- Pushes a brake pad against its rotor. Four to a caliper, 4,800 a year.
- It slides in a blind 35 mm bore in aluminium. Measured from the bore's floor, the mouth is at 27 mm, the pressure seal's groove at 17.5 to 21.5 mm and the dust seal's at 23.5 to 25.5 mm.
- The seals' free bores are 34.2 and 34.5 mm.
- The pad's steel back stands 29 mm from the floor when new and moves up to 10.3 mm further as lining and rotor wear. It has a 16 mm countersunk hole opposite the piston's centre.
- Fluid enters through the bore's side, within 6 mm of the floor, and must not be shut off when the piston is home.
- Brake fluid at 70 bar, proof 120 bar (11.5 kN). Heat comes from the pad, salt water from the mouth.

The piston must seal over its whole stroke and must not rust where the seals run. It is turned from stainless 303 bar, ground to 34.93 mm and passivated.

Length follows from the bore. At 28.2 mm it can be pushed back 0.75 mm from its place behind a new pad. With the lining gone and 1 mm of rotor worn away, 2.8 mm of full diameter still lies behind the seal's groove.

The open cup, 28 mm across, leaves a narrow ring on the hot plate and spans its hole. At 120 bar that ring bears with 11,500 / 310 = 37 MPa. A 4.2 mm floor remains.

At the back, a 29 mm heel 1.7 mm long lets fluid round when the piston is home. Ahead of it, a 2 mm lead-in at 20 degrees starts 0.36 mm inside the pressure seal's free bore, so it enters without cutting the rubber.

The model, in CadQuery:

```python
"""Piston. A cup, open toward the pad at z = 0; fluid flows round the heel."""

from math import radians, tan
import cadquery as cq

BORE_D = 35
PISTON_D, PISTON_L, SKIRT_L, HEEL_D, PISTON_EDGE = BORE_D - 0.07, 28.2, 26.5, 29, 0.3
LEAD_IN, LEAD_SLOPE = 2, tan(radians(20))  # eases the piston into its seals
PISTON_SKIRT = [(PISTON_D / 2 - PISTON_EDGE, 0), (PISTON_D / 2, PISTON_EDGE), (PISTON_D / 2, SKIRT_L - LEAD_IN)]
PISTON_HEEL = [(PISTON_D / 2 - LEAD_IN * LEAD_SLOPE, SKIRT_L), (HEEL_D / 2, SKIRT_L), (HEEL_D / 2, PISTON_L)]
CUP_D, CUP_L, WELL_D, WELL_L = 28, 20, 22, 24

piston = (
    cq.Workplane("XZ")
    .polyline([(0, 0), *PISTON_SKIRT, *PISTON_HEEL, (0, PISTON_L)])
    .close()
    .revolve(360, (0, 0), (0, 1))
    .faces("<Z")
    .workplane(origin=(0, 0, 0))
    .cboreHole(WELL_D, CUP_D, CUP_L, WELL_L)
)

result = piston
```
